Divides a shaker's heated chamber from its electrics bay; carries the air system and hood springs. x from centre, z above bench, depth behind its front face.

- Housing: sides at x = ±323.7, top's underside at z = 593.7; floor flanges inward to x = ±293, up to z = 136.6.
- Foot: on a gasket, z = 136.35; M4 screws at x = ±165, ±260, depth 14.
- Hinge: ten M4 screws from above, 65 apart, depth 12.
- Two 300 N gas springs: balls 23 mm in front, brackets on M4 screws at x = ±305, z = 522, 568.
- Fans: 80 mm, at x = ±70, z = 486, holes 71.5 apart.
- Duct behind: 240 x 310 mm about z = 387, studs at x = ±132, z = 252, 522.
- Warm air returns behind a baffle: M4 at x = ±71, z = 224, 343.
- Air guides: M4 at x = ±232, z = 172, 337.
- Hood magnet works a reed switch through the wall, x = -309, z = 300.
- Mains wiring behind: M4 earth stud at x = 210, z = 240; cable saddles on M4 studs at x = 191.5, z = 190, 310, 430.
- 65 °C; 400 a year.

This wall takes the springs' push and the hinge's pull, so the hood's largest forces close within one part. I make it of 3.42 mm aluminium, laser-cut, folded and powder coated. Aluminium also lets the magnet's field through to the reed switch, which a steel wall would shield.

At each bracket 300 N acts 23 mm from the face, about 7 N m. Over screws 46 mm apart that is a pull of about 150 N on one of them. Side lips 22 mm deep stiffen the sheet close by.

The top lip lies under the housing and holds the hinge's clinch nuts. The foot is 584 mm wide, to pass between the housing's flanges with 1 mm each side. Above them the wall widens to 645.4 mm.

Two 76 mm square openings with rounded corners feed the fans. Twelve slots of 10 x 76 mm return the air behind the baffle. Together they give about 8,900 mm², against 10,600 mm² at the fans. Both groups lie within the duct's outline.

CAD program (build123d, mm):

```python
"""Back wall. Its front face lies at y = 200 and depth runs toward +y; x and z are the brief's."""

from build123d import *

SHEET = 2.28
HEAVY = 3.42
M4_CLEAR = 4.5
CLINCH_HOLE = 5.4
HALF = 326
BASE_TOP = 128
DECK_T = 6.35
DECK_TOP = BASE_TOP + DECK_T
GASKET_T = 2
TOP = 596
TOP_R = 8
WALL_Y = 200
KNEE_Z = 268
FLANGE_X = 293
LIP = 22
FAN_X = 70
FAN_Z = 486
FAN = 80
FAN_HOLES = 71.5
WING_Z = 254.5
WING_SCREW = (232, 82.5)
BAFFLE_Z = 283.5
BAFFLE_SCREW = (71, 59.5)
DUCT_Z = 387
DUCT_STUD = (132, 135)
WALL_SCREWS = [(x, WALL_Y + 14) for x in (-260, -165, 165, 260)]
WALL_PLAY = 1
WALL_FOOT_Z = DECK_TOP + GASKET_T
WALL_FOOT_X = FLANGE_X - WALL_PLAY
KNUCKLE_D = 8
HINGE_PITCH = 65
HINGE_SCREW = 14
UPPER_BALL = (177, 545)
STRUT_SCREW = (305, 23)
HINGE_AT = (WALL_Y - 2, TOP + KNUCKLE_D / 2)
WALL_EARTH_AT = (210, 240)
SADDLES = [(180, z) for z in (190, 310, 430)]
SADDLE_HOLE = 11.5
CUT = Mode.SUBTRACT
SIDES = (-1, 1)


def four(x, y):
    return [(i * x, j * y) for i in SIDES for j in SIDES]


HINGE_XS = [(i - 4.5) * HINGE_PITCH for i in range(10)]
FAN_SCREWS = [(s * FAN_X + x, FAN_Z + z) for s in SIDES for x, z in four(FAN_HOLES / 2, FAN_HOLES / 2)]
WING_SCREWS = [(x, WING_Z + z) for x, z in four(*WING_SCREW)]
BAFFLE_SCREWS = [(x, BAFFLE_Z + z) for x, z in four(*BAFFLE_SCREW)]
STRUT_SCREWS = [(x, UPPER_BALL[1] + z) for x, z in four(*STRUT_SCREW)]
DUCT_STUDS, SADDLE_STUDS = [(x, DUCT_Z + z) for x, z in four(*DUCT_STUD)], [(x + SADDLE_HOLE, z) for x, z in SADDLES]


def outline(*corners):
    """A polygon; a third number at a corner is its radius."""
    with BuildSketch() as s:
        Polygon(*[c[:2] for c in corners], align=None)
        for x, y, radius in [c for c in corners if c[2:]]:
            fillet(s.vertices().sort_by_distance((x, y, 0))[0], radius)
    return s.sketch


def bent(t, *path):
    """The section of a bent sheet that lies to the left of the path; a third number is an inside radius other than t."""
    ways = [(Vector(b[:2]) - Vector(a[:2])).normalized() for a, b in zip(path, path[1:])]
    near, far = [], []
    for p, a, b in zip(path, ways[:1] + ways, ways + ways[-1:]):
        q, turn = Vector(p[:2]) + Vector(-a.Y - b.Y, a.X + b.X) * (t / (1 + a.dot(b))), a.cross(b).Z
        r = p[2] if p[2:] else t
        near.append((*p[:2], r + t * (turn > 0)) if turn else p)
        far.append((q.X, q.Y, r + t * (turn < 0)) if turn else (q.X, q.Y))
    return outline(*near, *far[::-1])


def pad(section, plane, start, end, mode=Mode.ADD):
    """Extrudes a section between two offsets of a plane."""
    extrude(plane.offset(start) * section, end - start, dir=plane.z_dir, mode=mode)


def holes(plane, points, d, depth=8):
    with Locations(plane), Locations(*points):
        Hole(d / 2, depth)


def across(y):
    """The plane at y, with the product's x and z as its axes."""
    return Plane.XZ.offset(-y)


half, top, back = HALF - SHEET - WALL_PLAY, TOP - SHEET, WALL_Y + LIP
shoulder = half - TOP_R - 1
with BuildPart() as p:
    pad(bent(HEAVY, (back, top), (WALL_Y, top), (WALL_Y, KNEE_Z)), Plane.YZ, -shoulder, shoulder)
    pad(bent(HEAVY, (WALL_Y, KNEE_Z), (WALL_Y, WALL_FOOT_Z), (back, WALL_FOOT_Z)), Plane.YZ, -WALL_FOOT_X, WALL_FOOT_X)
    pad(bent(HEAVY, (-half, back), (-half, WALL_Y), (half, WALL_Y), (half, back)), Plane.XY, WALL_FOOT_Z + 2 * HEAVY + 0.1, top - TOP_R - 1)
    with BuildSketch(across(WALL_Y)):
        with Locations(*[(s * FAN_X, FAN_Z) for s in SIDES]):
            RectangleRounded(FAN - 4, FAN - 4, 24)
        with Locations((0, BAFFLE_Z)), GridLocations(18, 1, 12, 1):  # warm air outlets
            SlotOverall(76, 10, rotation=90)
    extrude(amount=-HEAVY, mode=CUT)
    holes(across(WALL_Y), FAN_SCREWS, M4_CLEAR)
    holes(across(WALL_Y), WING_SCREWS + BAFFLE_SCREWS + STRUT_SCREWS, CLINCH_HOLE)
    holes(across(WALL_Y), [*DUCT_STUDS, *SADDLE_STUDS, WALL_EARTH_AT], 4)
    holes(Plane.XY.offset(top), [(x, HINGE_AT[0] + HINGE_SCREW) for x in HINGE_XS], CLINCH_HOLE)
    holes(Plane.XY.offset(WALL_FOOT_Z), WALL_SCREWS, M4_CLEAR)

result = p.part
```
